- Closes the outlet valve of a hand pump and connects its pressure hose; 4.3 bar of water or air.
- Datum: the port's face at z = 0, outward positive.
- Port: ABS, 9.4 mm bore, 8 mm deep, widening to 9.76 mm at the face. The fitting stays in for good.
- Valve ball: 6 mm, centred at z = -7.76 when shut; it must stop after lifting 1.2 mm outward, with water passing round it.
- Valve spring: 5 mm outside, 5.7 mm long, its outer end at z = 0.
- Hose: 6 x 4 mm, firm polyurethane.
- Hose nut: 10 mm thread of 2.5 mm pitch; it squeezes the hose from z = 11 to 14.
- The inlet's fitting lies 12 mm away, axis to axis, with an 11.6 mm flange.
- Quantity: 30,000 a year.

One ABS injection moulding serves as plug, ball stop and hose end. Pressure on the 9.4 mm bore pushes it out with 30 N. Solvent cement along the 8 mm plug, about 234 mm², carries that at 0.13 MPa. The plug tapers with the port and leaves 0.16 mm on the diameter for the cement.

The hollow plug holds the spring. Three ribs, 1 mm thick, centre it and reach 5.35 mm in. Draft sets their inner edges back by 0.05 mm there: at 5.25 mm, which would do without draft, they would stop the ball after 1.3 mm, 0.1 mm too late. At 5.35 mm they stop it after 1.2 mm. Water flows between them.

The flange is 11.6 mm across, which leaves 0.4 mm to the fitting next door. Above it come one and a half turns of moulded thread, then a 4.4 mm spigot that stretches the hose by a tenth. A 5 mm barb at z = 11.5 lies under the nut's squeeze, so the hose is trapped there. The passage narrows to 2 mm, which keeps about 1 mm of wall in the spigot.

The model, in CadQuery:

```python
"""Outlet union."""

from math import radians, sqrt, tan
import cadquery as cq

LEAD_IN = 0.4
DRAFT, ROUND_DRAFT = 0.5, 1.3  # on flat walls; on round ones and in sockets
THREAD_FLANK = 20
CEMENT = 0.16  # room for solvent cement
GUIDE_D = 7.3
SOCKET_D = 9.4
BALL_D = 6
PLUG_L = 8
VALVE_LIFT = 1.2
VALVE_RIB_R = 2.7
VALVE_RIB_T = 1
VALVE_BALL_Z = -7.76  # the ball's centre when shut
FLANGE_D, FLANGE_T, UNION_BORE = 11.6, 1.5, 2
UNION_THREAD_D, UNION_CORE_D, UNION_PITCH, UNION_CREST, UNION_THREAD_Z, UNION_THREAD_L = 10, 8.4, 2.5, 0.6, 2.9, 6
SPIGOT_D = 4.4
SPIGOT_ROOT = FLANGE_T + UNION_THREAD_L
BARB_D, BARB_Z, BARB_TIP_D, BARB_TIP_Z = 5, 11.5, 4, 14.5
TAPER = tan(radians(ROUND_DRAFT))


def ridge(root_r, crest_r, crest, pitch, span):
    """A stretch of a right-handed thread, which starts on +X at z = 0."""
    root = crest + 2 * abs(crest_r - root_r) * tan(radians(THREAD_FLANK))
    helix = cq.Wire.makeHelix(pitch, pitch * span / 360, crest_r)
    return (
        cq.Workplane("XZ")
        .polyline([(root_r, -root / 2), (crest_r, -crest / 2), (crest_r, crest / 2), (root_r, root / 2)])
        .close()
        .sweep(helix, isFrenet=True)
    )


def valve_ribs(length):
    """Ribs that centre a valve's spring and stop its ball."""
    return (
        cq.Workplane("XY")
        .polarArray(VALVE_RIB_R, 90, 360, 3)
        .rect(GUIDE_D / 2 - VALVE_RIB_R + 0.3, VALVE_RIB_T, centered=(False, True))
        .extrude(-length, taper=DRAFT)
    )


def rib_length(tip_r):
    """How far in the ribs reach to stop the ball at its lift, if their inner edges end at the radius tip_r."""
    return -VALVE_BALL_Z - VALVE_LIFT - sqrt((BALL_D / 2) ** 2 - tip_r**2)


# Draft sets the ribs' inner edges back at the tip, where they stop the ball
VALVE_RIB_TIP_R = VALVE_RIB_R + rib_length(VALVE_RIB_R) * tan(radians(DRAFT))


PLUG_R = (SOCKET_D - CEMENT) / 2


def plug(length):
    """Corners of a tapered plug below z = 0, from its well's mouth round to the flange."""
    return (GUIDE_D / 2, -length), (PLUG_R - 0.2, -length), (PLUG_R + 0.2 * TAPER, 0.2 - length), (PLUG_R + length * TAPER, 0)


def union(*below):
    """Flange, moulded thread for the nut, and the hose's barbed spigot; the corners below the flange close the section."""
    core, neck = UNION_CORE_D / 2, SPIGOT_D / 2
    section = [
        (FLANGE_D / 2, 0),
        (FLANGE_D / 2, FLANGE_T),
        (core, FLANGE_T),
        (core, SPIGOT_ROOT),
        (neck + LEAD_IN, SPIGOT_ROOT),
        (neck, SPIGOT_ROOT + LEAD_IN),
        (neck, BARB_Z - 0.1),
        (BARB_D / 2, BARB_Z),
        (BARB_TIP_D / 2, BARB_TIP_Z),
        (UNION_BORE / 2, BARB_TIP_Z),
        (UNION_BORE / 2 + 0.4, 0),
        *below,
    ]
    body = cq.Workplane("XZ").polyline(section).close().revolve(360, (0, 0), (0, 1))
    thread = ridge(core - 0.2, UNION_THREAD_D / 2, UNION_CREST, UNION_PITCH, 180)
    for angle in (0, 180, 360):
        z = UNION_THREAD_Z + UNION_PITCH * angle / 360
        body = body.union(thread.rotate((0, 0, 0), (0, 0, 1), angle).translate((0, 0, z)))
    return body


result = union((GUIDE_D / 2 - PLUG_L * TAPER, 0), *plug(PLUG_L)).union(valve_ribs(rib_length(VALVE_RIB_TIP_R)))
```
